Design the front closure of an underwater motor pod. It comes off for access to the electronics behind it.

Positions are from the seam with the aluminium housing, aft positive.
- Housing outside at the seam: 107 mm, round, its skin still widening slightly aft.
- Housing bore: 100 mm to a depth of 11 mm, then 99 mm to 21.5 mm; a cone 0.9 mm long leads from one to the other.
- Two countersunk M4 × 10 screws pass radially through the housing at 7 mm, opposite each other, 20 degrees off the vertical. Their heads are flush with the skin and their tips reach 43.5 mm from the axis.
- Wires loop up to 3 mm forward of the seam.
- Permanently under about a metre of fresh water; it meets stones and weed first.
- No water may get in, including past the screws.
- Yearly need: 4,000.

The outside is nearly half an ellipsoid that carries on the housing's line and ends 93 mm ahead of the seam, so weed slides off. The front wall is 3.5 mm of die-cast A380, powder coated, which takes knocks better than a thin plastic shell.

A turned spigot, 20.5 mm long, enters the housing. Its O-ring of 2 mm cord sits 16.5 mm behind the seam, deeper than the screws, so the screw holes are on the wet side and need no seals. The groove leaves a 1.6 mm gap, which squeezes the ring 20%.

The spigot has two steps, 99.9 and 98.9 mm. On its way in, the ring measures about 99.8 mm and passes the screw holes inside the 100 mm mouth without being cut. The M4 holes are blind: each ends in a boss inside the wall, since a through hole would lead water past the ring.

The part in CadQuery (millimetres):

```python
"""Nose cone; x runs aft along the pod's axis, with the seam at x = -85, and z is up."""

from math import acos, degrees, sin
import cadquery as cq

NOSE_TIP = -178
NOSE_JOINT = -85
POD_R, POD_WIDEST = 54, -70
NOSE_WALL, STOCK = 3.5, 0.5  # STOCK is left on castings for machining
NOSE_MOUTH, NOSE_STEP, NOSE_BORE, NOSE_SPIGOT, NOSE_RING = 100, -74, 99, -64.5, -68.5  # the O-ring passes the screw holes in the wider mouth
NOSE_SCREW_X = -78
NOSE_SCREW_TURNS = (-20, 160)
SPIGOT_PLAY, GROOVE_W, GROOVE_DEPTH = 0.1, 2.8, 1.6  # for O-rings of 2 mm cord


def spun(points):
    """Revolves (x, radius) corners about the x axis."""
    return cq.Workplane("XY").polyline(points).close().revolve(360, (0, 0, 0), (1, 0, 0))


def pod_end(wall, back):
    """The pod's elliptical nose, inset by the wall, from its tip to x = back."""
    a, b = POD_WIDEST - NOSE_TIP - wall, POD_R - wall
    x = back - POD_WIDEST
    angle = acos(x / a)
    return (
        cq.Workplane("XY", origin=(POD_WIDEST, 0, 0))
        .moveTo(x, b * sin(angle))
        .ellipseArc(a, b, degrees(angle), 180)
        .lineTo(x, 0)
        .close()
        .revolve(360, (0, 0, 0), (1, 0, 0))
    )


def spigot(bore, shoulder, end, ring):
    """Corners of a spigot with its O-ring groove and lead-in, from the shoulder on."""
    r, floor = (bore - SPIGOT_PLAY) / 2, bore / 2 - GROOVE_DEPTH
    a, b = ring - GROOVE_W / 2, ring + GROOVE_W / 2
    return [(shoulder, r), (a, r), (a, floor), (b, floor), (b, r), (end - 0.6, r), (end, r - 0.6)]


NOSE_PROFILE = [(NOSE_JOINT, (NOSE_MOUTH - SPIGOT_PLAY) / 2), (NOSE_STEP - 0.5, (NOSE_MOUTH - SPIGOT_PLAY) / 2), *spigot(NOSE_BORE, NOSE_STEP, NOSE_SPIGOT, NOSE_RING)]
NOSE_THREAD = (8, 9.5)


def tapped_m4(tapped, drilled):
    """Cutter for a pointed M4 hole, down from the top of the mouth."""
    return (
        cq.Workplane("XZ", origin=(NOSE_SCREW_X, 0, NOSE_MOUTH / 2))
        .polyline([(0, 0), (2, 0), (2, -tapped), (1.65, -tapped), (1.65, -drilled), (0, -drilled - 0.3 * 3.3)])
        .close()
        .revolve(360, (0, 0, 0), (0, 1, 0))
    )


def cast_nose():
    shoulder, end = NOSE_JOINT + STOCK, NOSE_SPIGOT + STOCK
    nose = (
        pod_end(0, shoulder)
        .cut(pod_end(NOSE_WALL, -116))
        .union(spun([(shoulder, 0), (shoulder, 50.6), (end, 50.1), (end, 0)]))
        .cut(spun([(-116, 0), (-116, 45.4), (end, 46.2), (end, 0)]))
    )
    # keeps a screw's hole blind
    boss = (
        cq.Workplane("YZ", origin=(-150, 0, 45.5))
        .placeSketch(cq.Sketch().rect(9.9, 18.2).vertices().fillet(4.5))
        .extrude(150 + end, taper=0.6)
        .intersect(spun([(-150, 0), (-150, 34), (-132, 42.5), (-112, 48), (end, 48), (end, 0)]))
    )
    for turn in NOSE_SCREW_TURNS:
        nose = nose.union(boss.rotate((0, 0, 0), (1, 0, 0), turn))
    return nose


nose = cast_nose().cut(spun([(NOSE_JOINT, 60), *NOSE_PROFILE, (NOSE_SPIGOT, 0), (0, 0), (0, 60)]))
for turn in NOSE_SCREW_TURNS:
    nose = nose.cut(tapped_m4(*NOSE_THREAD).rotate((0, 0, 0), (1, 0, 0), turn))

result = nose
```
